- Carries the rotor of a spinning pistol target above soil, and stands in that soil. Datum: middle of the horizontal axle.
- Rotor hub: a closed sleeve, 42 mm long, bore 13.45 mm, that turns on the axle.
- Two closed stop washers, bore 13 mm, 2 mm thick, are fixed to the axle with their inner faces 21.75 mm either side of the datum.
- A crossbar, 9.5 mm round and 244.5 mm long, butts between the legs 269 mm below the axle. A boot presses on it with 800 N.
- The rotor sweeps a radius of 224 mm; its widest disc is 152 mm.
- Room: 300 mm wide, 550 mm down from the axle.
- A bullet can put about 8 N s into the axle along the line of fire.
- Outdoors all season, in wet soil.
- 10,000 a year, at low cost.

Closed rings on the axle mean that either the axle comes apart or the rings go on first. I make legs and axle from one bar and thread the rings on before bending, which saves every joint. The bar is weldable concrete bar, reckoned as S355, 9.5 mm nominal. Even at 12 mm over its ribs it passes the 13 mm washers; the next size, 12.7 mm nominal, would jam.

Two bends of 45 mm radius leave 164 mm of straight axle. Legs 254 mm apart on centres take the crossbar between them and clear the disc by about 45 mm each side. They run 217 mm below the crossbar's centre into the soil, and their ends are only lightly chamfered.

The legs can't absorb the blow alone. Held at the crossbar they yield at 2 × 355 × 84.8 / 269 = 224 N on the nominal section, after storing about 1 J. The soil has to give, and in hard ground the frame will lean. Powder coat goes on after welding.

The model, in FreeCAD:

```python
"""Frame. Both legs and the axle in one bar; origin in the middle of the axle."""

import math

import FreeCAD as App
import Part
from FreeCAD import Vector

BAR_D = 9.525
CORE_D, RIB_D = 9.1, 10
RIB_PITCH, RIB_W, RIB_SLANT = 7.3, 1.4, 30
SEAM_D, SEAM_W, SEAM_TURN = 9.7, 1.2, 25            # the two long ribs; the one at -Y is turned toward the inside of the frame, the other away from it
WELD_LAND = 12                  # the ribs melt flat under each weld; no bead is drawn
SPAN = 254                      # legs, centre to centre
AXLE_Z = 486
BEND_R = 45
END_CHAMFER = 0.4
CROSSBAR_Z = 217
SLEEVE_L = 42
END_PLAY = 1.5
WASHER_X = (SLEEVE_L + END_PLAY) / 2


def bar_section():
    """Outline of the core with the two long ribs, at +Y and -Y."""
    core_r, seam_r = CORE_D / 2, SEAM_W / 2
    seam_y = SEAM_D / 2 - seam_r
    y = (core_r**2 + seam_y**2 - seam_r**2) / (2 * seam_y)
    x = math.sqrt(core_r**2 - y**2)
    arcs = [
        Part.Arc(Vector(x, y, 0), Vector(0, SEAM_D / 2, 0), Vector(-x, y, 0)),
        Part.Arc(Vector(-x, y, 0), Vector(-core_r, 0, 0), Vector(-x, -y, 0)),
        Part.Arc(Vector(-x, -y, 0), Vector(0, -SEAM_D / 2, 0), Vector(x, -y, 0)),
        Part.Arc(Vector(x, -y, 0), Vector(core_r, 0, 0), Vector(x, y, 0)),
    ]
    return Part.Wire([arc.toShape() for arc in arcs])


def rebar(path):
    """Ribbed bar along a path that lies in the XZ plane."""
    length = path.Length

    def station(s):
        for edge in path.OrderedEdges:
            if s <= edge.Length:
                break
            s -= edge.Length
        t = edge.getParameterByLength(s)
        at, along = edge.valueAt(t), edge.tangentAt(t)
        axes = App.Rotation(along.cross(Vector(0, 1, 0)), Vector(0, -1, 0), along, "ZXY")
        return App.Placement(at, axes * App.Rotation(Vector(0, 0, 1), SEAM_TURN))

    count = int(length / RIB_PITCH) - 1
    first = (length - (count - 1) * RIB_PITCH) / 2
    section = bar_section()
    section.Placement = station(0)
    bar = path.makePipeShell([section], True, False, 1)

    # the quarter turn hides the cylinder's seam edge inside a long rib
    slant = App.Placement(
        Vector(0, 0, 0),
        App.Rotation(Vector(1, 0, 0), RIB_SLANT) * App.Rotation(Vector(0, 0, 1), 90),
    )
    ribs = []
    for i in range(count):
        rib = Part.makeCylinder(RIB_D / 2, RIB_W, Vector(0, 0, -RIB_W / 2))
        rib.Placement = station(first + i * RIB_PITCH) * slant
        ribs.append(rib)
    return bar.fuse(ribs)


def weld_lands(radius):
    """Cylinders at the crossbar on both legs and at the washers on the axle."""
    legs = [
        Part.makeCylinder(radius, WELD_LAND, Vector(x, 0, CROSSBAR_Z - AXLE_Z - WELD_LAND / 2))
        for x in (-SPAN / 2, SPAN / 2)
    ]
    axle = [
        Part.makeCylinder(radius, WELD_LAND, Vector(x - WELD_LAND / 2, 0, 0), Vector(1, 0, 0))
        for x in (-WASHER_X, WASHER_X)
    ]
    return legs + axle


leg_x = SPAN / 2
bend_x = SPAN / 2 - BEND_R
mid_x = bend_x + BEND_R * math.sqrt(0.5)
mid_z = -BEND_R + BEND_R * math.sqrt(0.5)

path = Part.Wire([
    Part.LineSegment(Vector(-leg_x, 0, -AXLE_Z), Vector(-leg_x, 0, -BEND_R)).toShape(),
    Part.Arc(Vector(-leg_x, 0, -BEND_R), Vector(-mid_x, 0, mid_z), Vector(-bend_x, 0, 0)).toShape(),
    Part.LineSegment(Vector(-bend_x, 0, 0), Vector(bend_x, 0, 0)).toShape(),
    Part.Arc(Vector(bend_x, 0, 0), Vector(mid_x, 0, mid_z), Vector(leg_x, 0, -BEND_R)).toShape(),
    Part.LineSegment(Vector(leg_x, 0, -BEND_R), Vector(leg_x, 0, -AXLE_Z)).toShape(),
])

frame = rebar(path).cut(weld_lands(RIB_D)).fuse(weld_lands(BAR_D / 2))
end_edges = [
    edge
    for face in frame.Faces
    if abs(face.CenterOfMass.z + AXLE_Z) < 1e-3
    for edge in face.Edges
]
frame = frame.makeChamfer(END_CHAMFER, end_edges)

result = frame
Part.show(result)
```
